- This roller sits on the main shaft's crank in a circuit breaker. A cam lifts it to close the breaker, and a prop then holds it up.
- It turns on a fixed pin, 12.04 mm thick, in a fork 23 mm wide.
- From the fork's inner face, the prop lies at 1 to 9 mm and the cam at 12 to 22 mm.
- Both cam and prop are laid out to touch 14 mm from the pin's centre. The prop's tip is flat.
- The pin is 70 mm from the shaft's axis, and the shaft asks 160 N·m when closed.
- The cam drives it through 40° in about 40 ms, for 10,000 operations. The mechanism is greased at service.
- 600 a year.

Cam and prop touch the roller side by side, so it must fill the fork: 22.6 mm long, with 0.2 mm free at each end. Its 28 mm tread follows from the 14 mm to cam and prop.

The load is 160 / 0.070 = 2,290 N. On the prop it rests on a line only 8 mm long, where the contact pressure is 0.418 × √(2,290 × 210,000 / (8 × 14)) = 870 MPa. Soft steel would dent there, so I take 100Cr6, hardened right through. It is turned with stock, and tread and bore are ground after hardening.

The 12.1 mm bore runs straight on the pin with 0.06 mm of play. Between its chamfers the mean pressure is 2,290 / (12.1 × 22) = 9 MPa, and about three times that at the loaded end, so a greased plain bore is enough and no needle bearing is needed. The tread's ends have 0.5 mm chamfers. The bore's have 0.3 mm, because a sharp hardened edge at the loaded end would scrape the grease off the pin and score it.

The part in build123d (millimetres):

```python
"""Roller."""

from build123d import *

END_PLAY = 0.2
SLIP = 0.1
ROLLER_D = 28
ROLLER_PIN = 12
FORK_GAP = 23


def outline(points, plane=Plane.XY):
    """A polygon through (x, y) or (x, y, corner radius)."""
    with BuildSketch(plane) as sketch:
        Polygon(*[p[:2] for p in points], align=None)
        for x, y, radius in (p for p in points if len(p) == 3):
            fillet(sketch.vertices().sort_by_distance((x, y, 0))[0], radius)
    return sketch.sketch


def half_section(points):
    """(radius, z) points of a round piece."""
    return outline(points, Plane.XZ)


def stepped(start, *steps, bore=0, edge=0.5, mouth=0):
    """Half section of a turned piece: each step is (diameter, z where it ends); both ends are chamfered by edge, the bore's by mouth."""
    points = []
    for d, end in steps:
        points += [(d / 2, points[-1][1] if points else start), (d / 2, end)]
    (r0, z0), (r1, z1), r = points[0], points[-1], bore / 2
    inside = [(r + mouth, z1), (r, z1 - mouth), (r, z0 + mouth), (r + mouth, z0)] if mouth else [(r, z1), (r, z0)]
    return half_section([(r0 - edge, z0), (r0, z0 + edge), *points[1:-1], (r1, z1 - edge), (r1 - edge, z1), *inside])


stock = 0

with BuildPart() as roller:
    revolve(stepped(0, (ROLLER_D + 2 * stock, FORK_GAP - 2 * END_PLAY), bore=ROLLER_PIN + SLIP - 2 * stock, edge=0.5 + stock, mouth=0.3 + stock))

result = roller.part
```
